Carry 5 °C air from a cooler to the fixed lid of a turning reagent rotor, and back. Measure y from the rotor's axis, z from the cooler's top.

- Cooler: mouths at x ±12 to ±34, y 126 to 168; upright pins, 7 mm across and 30 high, at x 0, y 130 and 164.
- Lid: end face at y 72, mouths x ±12 to ±32.5, each split by an upright 2.5 mm rib, z 38 to 61. A slot 18.6 wide runs in to y 64, up to z 56.5; a 6 × 3 mm magnet sits there at z 47. Keep the lid from turning.
- Under the lid a lip, radius 78 to 80, z 24 to 37, has a 70 mm gap to close.
- Tubes pass at y 94 to 108, tops at z 44. Five foam frames, 73 × 21 × 8 mm, insulate this crossing.
- Deck opening: 77.2 wide at its lower edge, to y 172.6; it widens upward.

It lifts off by hand, once the lid is off. 200 a year.

Two separate air ways must climb from the cooler, cross the tubes and meet the lid. At 200 a year, printed resin makes these inner passages in one piece without a tool. General walls are 2.5 mm, and each way is 24 mm wide at its mouths.

The body is 76 mm wide, at least 0.6 clear of the deck on each side. Its underside steps up to z 45 over the tubes, 1 mm above their tops. There a pocket 73 × 21 × 40 mm takes the five foam frames. It is open below, so that foam and not cold resin faces the samples.

An 18 mm tongue enters the lid's slot with 0.3 mm a side and stops the lid turning; its end holds a matching magnet. The two pin bores are 8.2 mm, which lets the duct float 0.6 mm each way. The magnets therefore draw the duct to the lid instead of pulling the lid off centre. A curved piece 69 mm wide fills the lip's gap.

The part in build123d (millimetres):

```python
"""Duct. Two ways, out and back, bridge the sample tubes between the cooler and the rotor lid; over the tubes they run in foam. It floats on its two pins, so that the magnets
draw it to the lid and not the lid to it. Once the lid is off, it lifts off them, and the rotor then comes out.
Here x and y run from the rotor's axis, but z runs from the bench: the cooler's top, the brief's zero, lies at z = 236."""

from build123d import *

UP = (0, 0, 1)
RIGHT = (1, 0, 0)
FORE = (0, -1, 0)
AFT = (0, 1, 0)
STANDING = (Align.CENTER, Align.CENTER, Align.MIN)


def frame_of(xs, ys):
    return [(xs[0], ys[0]), (xs[1], ys[0]), (xs[1], ys[1]), (xs[0], ys[1])]


def level(spots, z):
    return [(x, y, z) for x, y in spots]


ROTOR_AT = (89, 116)
DUCT_W, DUCT_END, DUCT_TOP = 76, 288, 308
TUBE_L = 75
ROTOR_LID_Z = 274
BAND_TOP = 302
BAND_END = 72
TRAY_Z = 205
COOLER_TOP = 236
DUCT_FRONT = 122
DUCT_WALL = 2.5
DUCT_PINS, DUCT_PIN, DUCT_FLOAT, BRIDGE_Z = [(0, 130), (0, 164)], (7, 30), 1.2, TRAY_Z + TUBE_L + 1
LININGS, LINING_T, LINING_W, LINING_WAY = 5, 8, DUCT_W - 3, ((2, 31.5), (BRIDGE_Z + 6, BAND_TOP - 5))  # each air way: across, up
BRIDGE_Y = DUCT_FRONT - LININGS * LINING_T
TONGUE_W = 18
TONGUE_Y = 64
TONGUE_TOP = 292
MAGNET_Z = 283
LINER_R = 80
LINER_T = 1.2
LINER_WALL = 2
LINER_LIP_Z = 260
LIP_GAP = 70


def drill(spots, way, d, depth):
    """Holes from these points along way."""
    with Locations(*[Plane(spot, z_dir=way) for spot in spots]):
        Cylinder(d / 2, depth, align=STANDING, mode=Mode.SUBTRACT)


def boss(spots, way, d, height):
    with Locations(*[Plane(spot, z_dir=way) for spot in spots]):
        Cylinder(d / 2, height, align=STANDING)


def block(xs, ys, zs, mode=Mode.ADD):
    with Locations((min(xs), min(ys), min(zs))):
        Box(*(abs(b - a) for a, b in (xs, ys, zs)), align=Align.MIN, mode=mode)


def outline(corners, plane=Plane.XY, radius=0):
    """A sketch through these corners; a third number is that corner's own radius."""
    with BuildSketch(plane) as sketch:
        Polygon(*[c[:2] for c in corners], align=None)
        for x, y, *own in corners:
            if r := own[0] if own else radius:
                fillet(sketch.vertices().sort_by_distance((x, y, 0))[0], r)
    return sketch.sketch


def turned(profile, at=(0, 0), mode=Mode.ADD):
    """Revolves (radius, z) corners about an upright axis; a third number chamfers that corner."""
    corners = []
    for before, (r, z, *edge), after in zip([profile[-1], *profile], profile, [*profile[1:], profile[0]]):
        here = Vector(r, z)
        corners += [tuple(here + (Vector(*near[:2]) - here).normalized() * edge[0])[:2] for near in (before, after)] if edge else [(r, z)]
    revolve(outline(corners, Plane((*at, 0), RIGHT, FORE)), Axis((*at, 0), UP), mode=mode)


end, half, wall, way_x = DUCT_END - ROTOR_AT[1], DUCT_W / 2, DUCT_WALL, LINING_WAY[0]
under = lambda by: [(BAND_END, ROTOR_LID_Z + by), (BRIDGE_Y - by, ROTOR_LID_Z + by), (BRIDGE_Y - by, BRIDGE_Z + by), (DUCT_FRONT + by, BRIDGE_Z + by), (DUCT_FRONT + by, COOLER_TOP), (end - by, COOLER_TOP)]
with BuildPart() as lip:  # it closes the gap in the liner's lip
    turned(frame_of((LINER_R - LINER_WALL, LINER_R), (LINER_LIP_Z, ROTOR_LID_Z)))
    block((0.5 - LIP_GAP / 2, LIP_GAP / 2 - 0.5), (0, BRIDGE_Y), (LINER_LIP_Z, ROTOR_LID_Z), Mode.INTERSECT)
    block((-half, half), (0, BAND_END), (ROTOR_LID_Z - LINER_T - 0.8, ROTOR_LID_Z), Mode.SUBTRACT)
with BuildPart() as part:
    extrude(outline(under(0) + [(end, DUCT_TOP, 2), (BAND_END, BAND_TOP + 1)], Plane.YZ), half, both=True)
    fillet([e for e in part.edges() if abs(e.center().X) > half - 0.1 and (e.center().Z > BAND_TOP or e.center().Y > end - 0.1 and e.center().Z > COOLER_TOP)], 1.5)
    way = under(wall) + [(end - wall, DUCT_TOP - wall - 0.2), (DUCT_FRONT, BAND_TOP - wall), (BAND_END, BAND_TOP - wall)]
    for side in (-1, 1):
        extrude(outline(way, Plane.YZ.offset(side * (TONGUE_W / 2 + wall))), half - TONGUE_W / 2 - 2 * wall, dir=(side, 0, 0), mode=Mode.SUBTRACT)
        block((side * way_x[0], side * way_x[1]), (BAND_END + wall, end - wall), (BRIDGE_Z + wall, BAND_TOP - wall), Mode.SUBTRACT)
    block((-LINING_W / 2, LINING_W / 2), (BRIDGE_Y, DUCT_FRONT), (BRIDGE_Z, BAND_TOP), Mode.SUBTRACT)
    extrude(outline([(-TONGUE_W / 2, ROTOR_LID_Z), (TONGUE_W / 2, ROTOR_LID_Z), (TONGUE_W / 2, TONGUE_TOP, 3), (-TONGUE_W / 2, TONGUE_TOP, 3)], Plane.XZ.offset(-BAND_END)), BAND_END - TONGUE_Y, dir=FORE)
    add(lip.part)
    block((-TONGUE_W / 2, TONGUE_W / 2), (DUCT_FRONT + wall, end - wall), (COOLER_TOP, BRIDGE_Z), Mode.SUBTRACT)
    boss(level(DUCT_PINS, COOLER_TOP), UP, DUCT_PIN[0] + 2 * wall + 1, DUCT_PIN[1])
    drill(level(DUCT_PINS, COOLER_TOP), UP, DUCT_PIN[0] + DUCT_FLOAT, DUCT_PIN[1])
    drill([(0, TONGUE_Y, MAGNET_Z)], AFT, 6.2, 3)

result = part.part
```
